In a robot's wrist, a 50 × 65 × 7 ball bearing floats endwise in its housing, because the opposite side locates the joint. It must not walk out toward the belt drive beside it.

- Housing face: flat, with the bearing's 65 mm bore in it.
- Nominal position of the outer ring: 0.3 mm below that face. It must be free to move those 0.3 mm.
- Outer ring: 56.1 mm inside. The inner ring and the parts within it swing ±130° and come level with the housing face.
- Threads in the face: four M3 on a 72 mm circle.
- Free room: 82 mm in diameter and 8 mm above the face, except in the middle, where the belt drive's shaft, 11 mm thick, passes through and spins.
- Load: only the push of a floating ring.
- Needed: 300 a year.

A flat ring screwed to the housing face does this: the ring's underside is itself the stop, 0.3 mm from the bearing. No step or spacer is needed, so it can be cut by laser from sheet.

The 61 mm bore covers the outer ring by 2 mm all round, and stays 2.5 mm clear of the swinging inner ring. The outside is 79 mm, which leaves 1.8 mm of metal beyond the 3.4 mm screw holes and fits the 82 mm room.

With so little load, 1.5 mm of stainless 304 is enough, and it needs no coating whose thickness would eat into the float. Button-head screws keep the stack near 3 mm, well below the belt. The cut edges are tumbled.

CAD program (CadQuery, mm):

```python
"""Bearing retainer."""

import cadquery as cq

CLEARANCE = {2: 2.4, 3: 3.4, 4: 4.5, 5: 5.5, 6: 6.6, 8: 9, 10: 11, 12: 13.5, 14: 15.5}
RETAINER_D, RETAINER_BORE, RETAINER_T, RETAINER_CIRCLE = 79, 61, 1.5, 72

result = (
    cq.Workplane("XY")
    .circle(RETAINER_D / 2)
    .circle(RETAINER_BORE / 2)
    .polarArray(RETAINER_CIRCLE / 2, 45, 360, 4)
    .circle(CLEARANCE[3] / 2)
    .extrude(RETAINER_T)
)
```
